A beginner's quadcopter of about 125 g has four propellers, two of each hand. This one turns anticlockwise seen from above. Heights are from the top of its shaft.

- Lift: about 0.4 N at the battery's nominal voltage and up to 0.5 N on a full charge, at about 5,150 rpm and with no more than 7 mN·m.
- Next rotor: 147 mm away, with a propeller of the same size; the discs must not meet.
- Shaft head: a hexagon 2.8 mm across flats and 6.3 mm long, tapped M1.6. The screw is 4 mm long with a 3.2 mm head, and needs at least 2.5 mm of thread.
- A motor cover reaches up to -3 mm, as far as 19 mm from the axis. Blades must clear it by 3 mm or more.
- The craft folds with the propellers on, and the blades then lie side by side about 28 mm apart.
- It will strike furniture and people, and must bend rather than splinter.
- Users replace it with a screwdriver.
- 200,000 a year.

Lift at low torque wants the largest disc that fits. At 135 mm, neighbouring discs stay 12 mm apart. Two blades rather than more let the craft fold flat. They are about 23 mm wide in plan at a third of the radius, which still fits the 28 mm spacing, and 10 mm at the tip.

The blade's angle falls from about 25° at a third of the radius to about 6° at the tip, because the tip moves faster through the air. Thickness falls from about 1 to 0.74 mm. Polypropylene is light and bends in a knock, and moulding gives the twisted, cambered section at no extra step.

The blades sit high on a 6.2 mm sleeve and pass more than 5 mm above the motor cover. The sleeve slides 5 mm over the hexagon, with a widened mouth to find it.

A 1.2 mm floor lies between the shaft's top and the screw's head, so 2.8 mm of the screw is in the thread. The head sits deep in a recess. Two pockets under the hub save mass.

The part in CadQuery (millimetres):

```python
"""Propeller CCW. It turns about z; the top of the shaft, from which the brief counts heights, lies at z = 43."""

from math import atan2, cos, degrees, pi, radians
import cadquery as cq

DRAFT = 1.0
PIN_DRAFT = 0.6
SHAFT_HEX = 2.8
SHAFT_TOP = 43
PROP_SCREW = (1.6, 4, 3.2, 1.3)
PROP_R, PROP_TOP = 67.5, 55
BLADE_PLAN = [(1, -4.6), (19.5, -9.2, 25), (66.3, -5.4, 2.5), (PROP_R + 0.3, 0, 12), (66.6, 5, 2.5), (19.8, 14.3, 6), (1, 3.2)]
BLADE_ROWS = [  # x; height, pitch slope and camber of the middle line; thickness; the y at which the section would run out, ahead and behind
    (-1, 52.85, 0.38, 0.028, 1.1, -6.1, 4.6), (10, 53.25, 0.365, 0.027, 1, -7.4, 9.8), (22, 53.4, 0.335, 0.026, 0.95, -9.6, 14.7), (33, 53.4, 0.295, 0.0255, 0.85, -8.8, 12.6),
    (45, 53.3, 0.24, 0.025, 0.8, -7.7, 9.9), (56, 53.1, 0.18, 0.024, 0.76, -6.8, 7.7), (68, 52.85, 0.1, 0.023, 0.74, -5.9, 5.9)]
BLADE_FULLNESS = 12  # the power by which a section keeps its thickness out toward its edges
HUB_PLAN = [(10, 0, 2.6), (0, 5, 5), (-10, 0, 2.6), (0, -5, 5)]
HUB_Z, HUB_BEVEL = (51.4, 54.3), 0.7
SLEEVE_D, SLEEVE_BOTTOM = 6.2, 38
RECESS_D, RECESS_BORE, RECESS_STEP, RECESS_FLOOR = 5.2, 4.4, 52, SHAFT_TOP + 1.2
HUB_POCKET = [(4.2, -1.7, 0.5), (6.2, 0, 0.6), (4.2, 1.7, 0.5)]  # cores the hub out from below


def outline(points):
    """A plan with corners (x, y) or (x, y, radius)."""
    sketch = cq.Sketch().face(cq.Wire.makePolygon([cq.Vector(p[0], p[1], 0) for p in points], close=True))
    for x, y, *radius in points:
        if radius:
            sketch.reset().vertices(cq.selectors.NearestToPointSelector((x, y, 0))).fillet(radius[0])
    return sketch.reset()


def drafted(points, z0, z1, draft=DRAFT):
    """A plan drawn from z0 to z1, narrowing by its draft."""
    return cq.Workplane("XY", origin=(0, 0, z0)).placeSketch(outline(points)).extrude(z1 - z0, taper=draft)


def blade_line(row, side):
    """The upper (1), middle (0) or lower (-1) line of a blade's section, which thins toward both edges."""
    x, z, slope, camber, thickness, ahead, behind = row
    shares = [-cos(radians(angle)) for angle in range(0, 181, 15)]
    ys = [(ahead + behind + u * (behind - ahead)) / 2 for u in shares]
    points = [cq.Vector(x, y, z - slope * y - camber * y * y + side * thickness / 2 * (1 - u**BLADE_FULLNESS)) for y, u in zip(ys, shares)]
    return cq.Edge.makeSpline(points, parameters=shares)


def blade():
    """A cambered, twisted aerofoil; its plan leaves a land of about half the thickness at the edges."""
    sections = [cq.Wire.assembleEdges([blade_line(row, 1), blade_line(row, -1)]) for row in BLADE_ROWS]
    return cq.Workplane(obj=cq.Solid.makeLoft(sections)).intersect(drafted(BLADE_PLAN, 35, 60, 0))


def hub_socket():
    """Slides over the shaft's hexagon head."""
    across = SHAFT_HEX + 0.06
    return (
        cq.Workplane("XY", origin=(0, 0, SLEEVE_BOTTOM - 0.1))
        .polygon(6, (across + 2 * 0.45) / cos(pi / 6))
        .extrude(0.5, taper=degrees(atan2(0.35, 0.5)))
        .faces(">Z").workplane()
        .polygon(6, (across + 2 * 0.1) / cos(pi / 6))
        .extrude(SHAFT_TOP - 3 - SLEEVE_BOTTOM - 0.4, taper=degrees(atan2(0.1, SHAFT_TOP - 3 - SLEEVE_BOTTOM - 0.4)))
        .faces(">Z").workplane()
        .polygon(6, across / cos(pi / 6))
        .extrude(3)
    )


def make_propeller_cw():
    hub = drafted(HUB_PLAN, HUB_Z[0], PROP_TOP, 0).edges(">Z").chamfer(HUB_BEVEL)
    sleeve = cq.Workplane("XY", origin=(0, 0, SLEEVE_BOTTOM)).circle(SLEEVE_D / 2).extrude(HUB_Z[0] + 0.5 - SLEEVE_BOTTOM, taper=-PIN_DRAFT)
    recess = (
        cq.Workplane("XZ")
        .polyline([
            (0, SHAFT_TOP), (PROP_SCREW[0] / 2 + 0.1, SHAFT_TOP), (PROP_SCREW[0] / 2 + 0.1, RECESS_FLOOR), (RECESS_BORE / 2, RECESS_FLOOR),
            (RECESS_BORE / 2 + 0.1, RECESS_STEP), (RECESS_D / 2 - 0.05, RECESS_STEP + 0.4), (RECESS_D / 2, PROP_TOP), (0, PROP_TOP)])
        .close()
        .revolve(360, (0, 0, 0), (0, 1, 0))
    )
    pocket = drafted(HUB_POCKET, HUB_Z[0], PROP_TOP - 1.2)
    one_blade = blade()
    return (
        hub.union(one_blade)
        .union(one_blade.rotate((0, 0, 0), (0, 0, 1), 180))
        .union(sleeve)
        .cut(hub_socket())
        .cut(recess)
        .cut(pocket)
        .cut(pocket.rotate((0, 0, 0), (0, 0, 1), 180))
    )


result = make_propeller_cw().mirror("XZ")
```
